The frame is the shin of a hydraulic prosthetic knee. Datum: knee-axis height on the middle line; x forward, y left, z up.

- Axle: two 12 mm bushes, 4.5 mm long, at x -7. Between them a joint 34.8 mm wide swings 125 degrees.
- Damper: 34 mm across, entering from behind; 8 mm pin at x 0, z -164; 5.9 kN. Its extension cam, 9.6 mm above the pin, is set from behind with a 4 mm key.
- Stops: a 3 mm elastic saddle ahead of the joint, 90 N m.
- Load sensor: 41 mm round, seat z -161; M5 at x -14.6 and 13.8, y ±8.6.
- Main board: 23 x 72 mm, in front; M2 at y ±8.6, z -70 and -120.
- Angle board: 13 x 13 mm, left, at x 7.5, z 1.5.
- Battery case: 11.4 x 30 mm at x 18.6, z -30.7 to 13.
- Front cover; side plates, M4 at x 19.2, z -84.5; rear guard, M3 at x -22, z -90.5.
- Bending 150 N m; width 55 mm at most; wet; 1,500 yearly.

One piece has to line up axle, damper pin and load sensor while it carries 150 N m, so I choose 7075-T6 billet. The outside is turned as an egg, cut to 48 mm width and milled from every side.

A 35 mm slot takes joint and damper and leaves cheeks 6.5 mm thick, or 4.5 mm under the side plates. The ears are 11.5 mm in radius, which keeps 5.5 mm round each bush, save ahead of the left one: there the angle board's pocket, 3 mm deep, comes within 1.5 mm of the bore and leaves only 1.5 mm of cheek under it. Damper and stops press the axle up or back, away from that thin wall.

A slot that long would let the cheeks spread. A bridge ahead of the joint ties them and carries the stop saddle on two slanted faces. Lower down, a web parts the damper from the electronics in front, and two spars, 7.5 mm deep, stiffen the waist.

The sensor's heads sit in two pockets, and the metal left between them holds the damper's pin. Oval windows open the sides beside the damper. The outside is anodised and painted.

The model, in CadQuery:

```python
"""Frame."""

import math
import cadquery as cq

X, Y, Z = cq.Vector(1, 0, 0), cq.Vector(0, 1, 0), cq.Vector(0, 0, 1)
SIDES = (-1, 1)
PITCH = {1.6: 0.35, 2: 0.4, 3: 0.5, 4: 0.7, 5: 0.8, 6: 1, 8: 1.25, 10: 1.5}
DRILL_POINT = 140


class Drilling:
    def __init__(self, at, along, d, depth, flat=False, sink=0, thread=0, thread_depth=0):
        self.at, self.along, self.d, self.depth = at, along, d, depth
        self.flat, self.sink, self.thread, self.thread_depth = flat, sink, thread, thread_depth


def tapped(at, along, thread, thread_depth, run_out=2, **more):
    pitch = PITCH[thread]
    return Drilling(at, along, round(thread - pitch, 2), thread_depth + run_out * pitch, thread=thread, thread_depth=thread_depth, **more)


def sin(angle):
    return math.sin(math.radians(angle))


def cos(angle):
    return math.cos(math.radians(angle))


def tan(angle):
    return math.tan(math.radians(angle))


def polar(radius, angle, centre=(0, 0)):
    return centre[0] + radius * cos(angle), centre[1] + radius * sin(angle)


FULL_FLEXION = 125
KNEE_X, EAR_R = -7, 11.5
FRAME_W, SLOT_W = 48, 35
FRAME_FOOT, FRAME_TOP = -176.5, 21
EGG = [(21.5, FRAME_FOOT), (25.4, -169.5, 25.5), (33.5, -135, 148), (36, -90, 406), (33, -13, 990), (29, 10, 125), (21.3, FRAME_TOP, 20.5)]
REAR_CUT = [(-45, 30), (-45, -140), (-27.5, -87.5), (-15, -86.5, -7.5), (-10, -91, 12), (-4, -92.5, 12), (2.5, -92.5), (9.5, -84.7, 7), (6.5, -58), (0, -31, 400), (-3.5, -22, 20),
            polar(EAR_R, 220, (KNEE_X, 0)), (KNEE_X - EAR_R, 0, -EAR_R), (-17, 16, -86), (-17, 30)]
COVER_SEAT = [(25.7, -176), (26.5, 13, 1160), (24.2, 14.3), (21.5, 19, -5.5), (21.5, 30), (45, 30), (45, -176)]
COVER_GAP = 0.7
FRONT_CUT = [*((x - COVER_GAP, *rest) for x, *rest in COVER_SEAT[:2]), *COVER_SEAT[2:]]
OVALS = [((0.5, -113), 17, 10.3, -52), ((2, -142.5), 11.5, 7.7, -62)]  # centre, half axes, slant
WEB_X, BAY_X = 18.5, 22  # rear and front face of the web
SLOT_FLOOR, SLOT_CORNER = -154.2, 5.2
KEYWAY_W, KEYWAY_FLOOR = 8.6, -161.5
DAMPER_ROOM_TOP, SPAR_X, SPAR_GAP, SPAR_FOOT = -33, 11, 25, -96  # two spars stiffen the waist
BAY = [(8, -26), (13, -31, -5), (13, -94), (14.8, -95.8, 1.8), (18, -99, -3.2), (18, -105), (9.5, -153, -150), (-9.5, -153, -10), (-18, -105, -150), (-18, -99), (-14.8, -95.8, -3.2), (-13, -94, 1.8), (-13, -31),
       (-8, -26, -5)]
EYE_POCKET, EYE_POCKET_X = (23, 14.4, 3.2), -1  # length, width, corner
LOWER_PIN_Z, PIN_D, LOWER_PIN_L, PIN_RECESS_D = -164, 8, 42, 11
AXLE_BUSH_D = 12
PLATE_Y, PLATE_T, PLATE_GAP = 22, 2.5, 0.3
LOBE = (19.2, -84.5)
LOBE_RIM_X, LOBE_RIM_END, LOBE_RIM_RUN_OUT = 12, -76, 5  # the rim behind each plate's lobe
SIDE_PLATE = {(-17, 8): 7, (-18.4, -4): 11.2, (-1, -24.5): 20, (6.9, -58): 100, (12, -92.6): 8.2, (28.9, -92.6): 8.2, (23, 6.5): 22, (-2, 17.2): 22}  # corner: radius
FRAME_BLEND = 5
BOW_AT = (-22, -90.5)


def stop_point(x, angle, behind=0):
    """On a face that points at the knee axis, or lies so far behind such a face; x from the axis."""
    return x, x * tan(angle) - math.copysign(behind, angle) / cos(angle)


NOSE_ANGLE, LUG_RISE = 50, 14
LUG_ANGLE = FULL_FLEXION - 180 - LUG_RISE
BRIDGE_BACK, BRIDGE_CORNER, LEDGE_X, LEDGE_TOP = 12, 3.2, 8.2, -12  # a ledge carries the lower face
BUMPER_T = 3
BRIDGE_FOOT, BRIDGE_TOP = stop_point(12.7, LUG_ANGLE, BUMPER_T), stop_point(19.2, NOSE_ANGLE, BUMPER_T)
BUMPER_PEGS = [(8 * s, -2) for s in SIDES]
BUMPER_PEG_D = 3
BUMPER_PEG_L = 4
COVER_SCREWS = {(s * y, z): depth for y, z, depth in ((8.5, -39.5, 10.6), (15.35, -101, 9.9), (9, -140, 8.9)) for s in SIDES}
COVER_PEGS = [(8 * s, -14) for s in SIDES]
PEG_D = 2.4
BOARD_Z = -95
POST_H = 1.5
POST_D = 4.4
BOARD_HOLES = [(8.6 * a, 25 * b) for a in SIDES for b in SIDES]
ANGLE_BOARD = (13, 13)
ANGLE_BOARD_AT = (7.5, 1.5)
ANGLE_BOARD_HOLES = [(0.3, 4.3), (0.3, -4.3)]
ANGLE_POCKET_DEPTH, LEAD_GROOVE_W, POTTING_COVER = 3, 3.8, 0.5
LEAD_GROOVE = [(13, ANGLE_BOARD_AT[1]), (18.5, ANGLE_BOARD_AT[1]), (18.5, -14), (21, -39)]
GROOVE_Y = PLATE_Y - (ANGLE_POCKET_DEPTH + POTTING_COVER) / 2
LEAD_HOLE_D = 3.5
CELL_L = 36
CELL_X = 18.6
HOLDER_T = 11.4
HOLDER_W = 30
HOLDER_CORNER = 5
HOLDER_TOP = 13
HOLDER_WALL = 1.4
HOLDER_GLUE = 0.1
CAP_PLUG = 3.2
CELL_TOP = HOLDER_TOP - CAP_PLUG
HOLDER_FLOOR = CELL_TOP - CELL_L - 0.6
HOLDER_FOOT = HOLDER_FLOOR - HOLDER_WALL
WELL_X = CELL_X + HOLDER_T / 2 + HOLDER_GLUE
WELL_FLOOR = HOLDER_FOOT - 2.5
LOWER_SEAT_Z = -177
SENSOR_D = 41
SENSOR_TOP = -16
SENSOR_PLAY = 0.1
SENSOR_SEAT_Z, SENSOR_ROOM_Z, SENSOR_ROOM_D = LOWER_SEAT_Z - SENSOR_TOP, -173, 41.4
HEAD_POCKET_X, HEAD_POCKET_CORNER, HEAD_POCKET_ROOT = 7.2, 3.2, 2
SENSOR_SCREWS = [(x, 8.6 * s) for x in (-14.6, 13.8) for s in SIDES]  # uneven, so that heel and toe can't change places
GAUGE_LEAD_X, GAUGE_LEAD_RISE = 17.6, 42
GAUGE_LEAD_HOLE = Drilling((GAUGE_LEAD_X, 0, SENSOR_SEAT_Z), cq.Vector(cos(GAUGE_LEAD_RISE), 0, sin(GAUGE_LEAD_RISE)), LEAD_HOLE_D, 9)
ANGLE_LEAD_HOLE = Drilling((LEAD_GROOVE[-1][0], GROOVE_Y, LEAD_GROOVE[-1][1]), cq.Vector(2, -5, -4).normalized(), LEAD_HOLE_D, 14)
SOLENOID_LEAD_HOLE = Drilling((BAY_X, 9, -51), -X, LEAD_HOLE_D, 4)
FRAME_HOLES = [
    Drilling((KNEE_X, PLATE_Y, 0), -Y, AXLE_BUSH_D, 2 * PLATE_Y + 1),
    *(Drilling((0, s * FRAME_W / 2, LOWER_PIN_Z), Y * -s, PIN_RECESS_D, (FRAME_W - LOWER_PIN_L) / 2, flat=True) for s in SIDES),
    Drilling((0, LOWER_PIN_L / 2, LOWER_PIN_Z), -Y, PIN_D, LOWER_PIN_L + 1),
    *(Drilling((KNEE_X + BRIDGE_BACK, y, z), X, BUMPER_PEG_D, BUMPER_PEG_L + 1) for y, z in BUMPER_PEGS),
    *(tapped((LOBE[0], s * PLATE_Y, LOBE[1]), Y * -s, 4, 6.5, run_out=1.6, flat=True) for s in SIDES),
    *(Drilling((BOW_AT[0], s * FRAME_W / 2, BOW_AT[1]), Y * -s, 3.4, 8, sink=6.8) for s in SIDES),
    *(tapped((ANGLE_BOARD_AT[0] + u, PLATE_Y - ANGLE_POCKET_DEPTH, ANGLE_BOARD_AT[1] + v), -Y, 1.6, 3, run_out=1.6) for u, v in ANGLE_BOARD_HOLES),
    *(tapped((BAY_X + POST_H, y, BOARD_Z + z), -X, 2, 6, run_out=1) for y, z in BOARD_HOLES),
    *(Drilling((BAY_X, y, z), -X, 2.6, 4) for y, z in COVER_SCREWS),
    *(Drilling((WELL_X + 4, y, z), -X, PEG_D, 5) for y, z in COVER_PEGS),
    SOLENOID_LEAD_HOLE,
    Drilling((CELL_X, HOLDER_W / 2 - 0.8, BRIDGE_TOP[1]), -Z, 4, BRIDGE_TOP[1] - HOLDER_TOP + 2),  # room for the stub of the holder's gate
    *(Drilling((x, y, SENSOR_SEAT_Z - 1), Z, 5.3, SLOT_FLOOR - SENSOR_SEAT_Z + 2) for x, y in SENSOR_SCREWS),
]
SLANTED_HOLES = [Drilling(cq.Vector(h.at) - h.along * 4, h.along, h.d, h.depth + 4) for h in (GAUGE_LEAD_HOLE, ANGLE_LEAD_HOLE)]


def outline(corners, plane="XZ", origin=(0, 0, 0)):
    """A third number makes the way to that corner an arc of that radius."""
    sketch = cq.Workplane(plane, origin=origin).moveTo(*corners[0])
    for x, y, *radius in corners[1:]:
        sketch = sketch.radiusArc((x, y), -radius[0]) if radius else sketch.lineTo(x, y)
    return sketch.close()


def rounded_rect(length, width, corner, plane="XY", origin=(0, 0, 0)):
    return cq.Workplane(plane, origin=origin).placeSketch(cq.Sketch().rect(length, width).vertices().fillet(corner))


def drill(body, holes):
    for h in holes:
        r = (h.thread or h.d) / 2
        mouth = [(h.sink / 2, 0), (r, h.sink / 2 - r)] if h.sink else [(r, 0)]
        thread = [(r, h.thread_depth), (h.d / 2, h.thread_depth)] if h.thread else []
        point = 0 if h.flat else h.d / 2 / tan(DRILL_POINT / 2)
        shape = outline([(0, 0), *mouth, *thread, (h.d / 2, h.depth), (0, h.depth + point)]).revolve(360, (0, 0), (0, 1))
        body = body.cut(shape.val().moved(cq.Plane(h.at, normal=h.along).location))
    return body


def plate_plan():
    plan = cq.Face.makeFromWires(cq.Wire.makePolygon([cq.Vector(x, z, 0) for x, z in SIDE_PLATE], close=True))
    for corner, radius in SIDE_PLATE.items():
        vertex = min(plan.Vertices(), key=lambda v: math.dist(v.toTuple()[:2], corner))
        plan = plan.fillet2D(radius, [vertex])
    return plan.outerWire()


def plate_recess(s):
    origin = (0, s * PLATE_Y, 0)
    plan = cq.Sketch().face(plate_plan().offset2D(PLATE_GAP)[0])
    rim = [(-30, 8), (-30, LOBE_RIM_END), (LOBE_RIM_X, LOBE_RIM_END), (LOBE_RIM_X, 8)]  # open to the rear edge
    recess = cq.Workplane("XZ", origin=origin).placeSketch(plan).extrude(-s * PLATE_T)
    return recess.union(outline(rim, "XZ", origin).extrude(-s * PLATE_T))


def rim_run_outs():
    """The rims fade into the floors of the recesses, so that the waist's edge has no step."""
    return (
        cq.Workplane("YZ", origin=(LOBE_RIM_X, 0, 0))
        .pushPoints([(s * (PLATE_Y + LOBE_RIM_RUN_OUT), LOBE_RIM_END) for s in SIDES])
        .circle(LOBE_RIM_RUN_OUT)
        .extrude(-LOBE_RIM_X)
    )


def angle_pocket():
    x, z = ANGLE_BOARD_AT
    pocket = rounded_rect(*(side + 1 for side in ANGLE_BOARD), 1.8, "XZ", (x, PLATE_Y, z)).extrude(ANGLE_POCKET_DEPTH)
    for a, b in zip(LEAD_GROOVE, LEAD_GROOVE[1:]):
        middle = ((a[0] + b[0]) / 2, PLATE_Y, (a[1] + b[1]) / 2)
        slant = math.degrees(math.atan2(b[1] - a[1], b[0] - a[0]))
        groove = cq.Workplane("XZ", origin=middle).slot2D(math.dist(a, b) + LEAD_GROOVE_W, LEAD_GROOVE_W, slant)
        pocket = pocket.union(groove.extrude(ANGLE_POCKET_DEPTH))
    return pocket


def rear_pockets():
    """Rooms for the rotor above and below the ledge, the damper and the extension cam's key, each drawn on its floor."""
    rooms = []
    for x, width, low, high, corner in ((KNEE_X + LEDGE_X, SLOT_W, SLOT_FLOOR, 45, SLOT_CORNER), (SPAR_X, SLOT_W, SLOT_FLOOR, DAMPER_ROOM_TOP, SLOT_CORNER),
                                        (WEB_X, SLOT_W, SLOT_FLOOR, SPAR_FOOT, SLOT_CORNER), (WEB_X, SPAR_GAP, SPAR_FOOT - 12, DAMPER_ROOM_TOP, SLOT_CORNER),
                                        (KNEE_X + BRIDGE_BACK, SLOT_W, LEDGE_TOP, FRAME_TOP + 6, BRIDGE_CORNER), (KNEE_X + BRIDGE_BACK, SLOT_W, DAMPER_ROOM_TOP - 10, BRIDGE_FOOT[1] + BRIDGE_CORNER / 2, BRIDGE_CORNER),
                                        (0, KEYWAY_W, KEYWAY_FLOOR, SLOT_FLOOR + 20, KEYWAY_W / 2 - 0.1)):
        rooms.append(rounded_rect(width, high - low, corner, "YZ", (x, 0, (low + high) / 2)).extrude(-70))
    return rooms


def bridge_faces():
    """The room in front of the two slanted faces that carry the bumper."""
    rooms = []
    for (x, z), angle, beyond in ((BRIDGE_FOOT, LUG_ANGLE, 0), (BRIDGE_TOP, NOSE_ANGLE, 8)):
        outward = cq.Vector(cos(angle), 0, sin(angle))
        middle = cq.Vector(KNEE_X + x, 0, z) + outward * ((beyond - 16) / 2)
        face = cq.Plane(middle, xDir=outward, normal=outward.cross(Y) * angle)
        rooms.append(rounded_rect(16 + beyond, SLOT_W, BRIDGE_CORNER, face).extrude(20))
    return rooms


def oval_windows():
    windows = []
    for (x, z), long, short, slant in OVALS:
        end = 0.5 * (short + short**2 / long) - 0.5  # a four-centre oval
        side = (long**2 + short**2 - 2 * long * end) / (2 * (short - end))
        u, v = (long - end) * side / (side - end), (side - short) * end / (side - end)
        plane = cq.Plane((x, 0, z), xDir=(cos(slant), 0, sin(slant)), normal=(0, -1, 0))
        windows.append(outline([(u, v), (-u, v, side), (-u, -v, end), (u, -v, side), (u, v, end)], plane).extrude(FRAME_W, both=True))
    return windows


def head_pockets():
    """For the load sensor's heads; what stands between them carries the lower pin."""
    r = (SENSOR_D + SENSOR_PLAY) / 2
    y = math.sqrt(r**2 - HEAD_POCKET_X**2)
    pocket = (
        cq.Workplane("XY", origin=(0, 0, SENSOR_ROOM_Z))
        .moveTo(HEAD_POCKET_X, -y)
        .threePointArc((r, 0), (HEAD_POCKET_X, y))
        .close()
        .extrude(SENSOR_SEAT_Z - SENSOR_ROOM_Z)
        .edges("|Z")
        .fillet(HEAD_POCKET_CORNER)
        .faces(">Z")
        .edges()
        .fillet(HEAD_POCKET_ROOT)
    )
    return [pocket, pocket.mirror("YZ")]


frame = (
    outline([*EGG, (0, FRAME_TOP), (0, FRAME_FOOT)])
    .revolve(360, (0, 0), (0, 1))
    .intersect(cq.Workplane("XY").box(100, FRAME_W, 400))
    .faces("|Y")
    .edges()
    .fillet(FRAME_BLEND)
)
for cut in (REAR_CUT, FRONT_CUT):
    frame = frame.cut(outline(cut).extrude(FRAME_W, both=True))
for room in rear_pockets() + bridge_faces():
    frame = frame.cut(room)
finger_room = rounded_rect(30, SLOT_W, SLOT_CORNER, "XY", (CELL_X, 0, BRIDGE_TOP[1]))
holder_well = rounded_rect(HOLDER_T + 2 * HOLDER_GLUE, HOLDER_W + 2 * HOLDER_GLUE, HOLDER_CORNER + HOLDER_GLUE, "XY", (CELL_X, 0, WELL_FLOOR))
for room in (finger_room, holder_well):
    frame = frame.cut(room.extrude(FRAME_TOP - WELL_FLOOR))
for window in oval_windows():
    frame = frame.cut(window)
for s in SIDES:
    frame = frame.cut(plate_recess(s))
frame = frame.cut(rim_run_outs()).cut(angle_pocket())
# electronics bay, with four posts for the board
frame = frame.cut(outline(BAY, "YZ", (BAY_X, 0, 0)).extrude(20))
frame = frame.union(cq.Workplane("YZ", origin=(BAY_X, 0, BOARD_Z)).pushPoints(BOARD_HOLES).circle(POST_D / 2).extrude(POST_H))
frame = frame.cut(cq.Workplane("XY", origin=(0, 0, FRAME_FOOT)).circle(SENSOR_ROOM_D / 2).extrude(SENSOR_ROOM_Z - FRAME_FOOT))
for pocket in head_pockets():
    frame = frame.cut(pocket)
frame = frame.cut(rounded_rect(*EYE_POCKET, "XY", (EYE_POCKET_X, 0, SENSOR_ROOM_Z)).extrude(SLOT_FLOOR - SENSOR_ROOM_Z))
frame = drill(frame, FRAME_HOLES + SLANTED_HOLES)

result = frame
```
